- Carries the rotor of a small stepper: two toothed steel cores with an axially magnetised ring between them.
- Positions along the axis from the motor's mounting face, forward positive.
- Bearings, 4 mm bore, inner ring 5.2 mm outside: from -18.4 to -15.4 and from -2.6 to +0.4.
- Cores, 5 mm bore, 4.5 mm long, pressed on from both ends: the rear one ends at -10.5, the front one starts near -9.5.
- Magnet: 5.9 mm bore, 1 mm thick, brittle. It must be centred and must not take the pressing force.
- Pinion, 2.5 mm bore, from +2 to +6, flush with the end, pressed on.
- Load: 43 N across the pinion's middle and 0.1 N m, reversing.
- The magnet's flux must not leak from core to core through the shaft.
- 100,000 a year.

The flux rules out carbon steel, so the shaft is stainless 303, turned from 6 mm bar and ground on its fits.

In the middle stands a collar, 5.8 mm across and 1.04 mm long. Both cores stop against it. It is 0.04 mm longer than the magnet is thick, so it takes the press's force, and it centres the magnet.

The core seats are 5.04 mm, knurled. The journals are 4.004 mm, each with a shoulder that the inner ring is pressed up to. Undercuts 0.15 mm deep at collar and shoulders let cores and rings lie flat.

Ahead of the front bearing a cone leads down to the pinion's seat, 2.51 mm, with a 0.35 mm chamfer at the tip. This end is the weakest section: 43 N on 2.55 mm gives 110 N mm, or about 70 MPa. Cold-drawn bar yields at 500 MPa.

The model, in build123d:

```python
"""Shaft."""

from build123d import *

BODY_L = 20
CAP_H = 5.5
REGISTER_H = 0.5
UNDERCUT_W, UNDERCUT_H = 0.5, 0.15  # at both sides of the collar and at each bearing's shoulder
LEAD_IN, EDGE_BREAK = 0.3, 0.15
FRONT_HUB_H = 3
POCKET_FLOOR = 0.8
SHEET = 0.5
CORE_SHEETS = 9
CORE_BORE = 5
MAGNET_H = 1
MAGNET_PLAY = 0.04
SHAFT_END_D, SHAFT_OUT, SHAFT_CHAMFER = 2.5, 6, 0.35
BEARING_BORE = 4
BEARING_W = 3
JOURNAL_PRESS = 0.004
CORE_PRESS = 0.04
PINION_PRESS = 0.01  # the most that the thin rim takes; the seat is ground to each lot of bores, 0.006 to 0.01 tight, and holds 0.5 N m or more
COLLAR_D, SHOULDER_D, JOURNAL_OVER, BEARING_SINK = 5.8, 4.9, 0.3, 0.4
WASHER_GAP = 0.8
STACK_Z = CAP_H - REGISTER_H
CORE_H = CORE_SHEETS * SHEET
REAR_BEARING_Z = POCKET_FLOOR + WASHER_GAP
FRONT_BEARING_Z = BODY_L - FRONT_HUB_H + BEARING_SINK
COLLAR_Z, COLLAR_H = STACK_Z + CORE_H, MAGNET_H + MAGNET_PLAY
SHAFT_TOP = BODY_L + SHAFT_OUT
JOURNAL_R, SEAT_R, END_R = (BEARING_BORE + JOURNAL_PRESS) / 2, (CORE_BORE + CORE_PRESS) / 2, (SHAFT_END_D + PINION_PRESS) / 2


def shaft_section():
    """(radius, height) from the rear end to the front end. Height 0 is the motor's rear face, 20 behind the mounting face; forward is up."""
    journal, seat, end, shoulder, land = JOURNAL_R, SEAT_R, END_R, SHOULDER_D / 2, SEAT_R - EDGE_BREAK
    foot, rear, collar_top = REAR_BEARING_Z - JOURNAL_OVER, REAR_BEARING_Z + BEARING_W, COLLAR_Z + COLLAR_H
    cone = FRONT_BEARING_Z + BEARING_W + JOURNAL_OVER
    return [
        (journal - LEAD_IN, foot), (journal, foot + LEAD_IN), (journal, rear),
        (land, rear), (seat, rear + LEAD_IN), (seat, COLLAR_Z),
        (COLLAR_D / 2, COLLAR_Z), (COLLAR_D / 2, collar_top),
        (seat, collar_top), (seat, collar_top + CORE_H), (shoulder, collar_top + CORE_H + LEAD_IN),
        (shoulder, FRONT_BEARING_Z - LEAD_IN), (land, FRONT_BEARING_Z),
        (journal, FRONT_BEARING_Z), (journal, cone), (end, cone + journal - end),
        (end, SHAFT_TOP - SHAFT_CHAMFER), (end - SHAFT_CHAMFER, SHAFT_TOP),
    ]


SHAFT_UNDERCUTS = [(JOURNAL_R, REAR_BEARING_Z + BEARING_W - UNDERCUT_W), (SEAT_R, COLLAR_Z - UNDERCUT_W), (SEAT_R, COLLAR_Z + COLLAR_H), (JOURNAL_R, FRONT_BEARING_Z)]

points = shaft_section()
with BuildPart() as shaft:
    with BuildSketch(Plane.XZ):
        Polygon((0, points[0][1]), *points, (0, SHAFT_TOP), align=None)
        with Locations(*[(r - UNDERCUT_H, z) for r, z in SHAFT_UNDERCUTS]):
            Rectangle(2 * UNDERCUT_H, UNDERCUT_W, align=(Align.MIN, Align.MIN), mode=Mode.SUBTRACT)
    revolve(axis=Axis.Z)

result = shaft.part
```
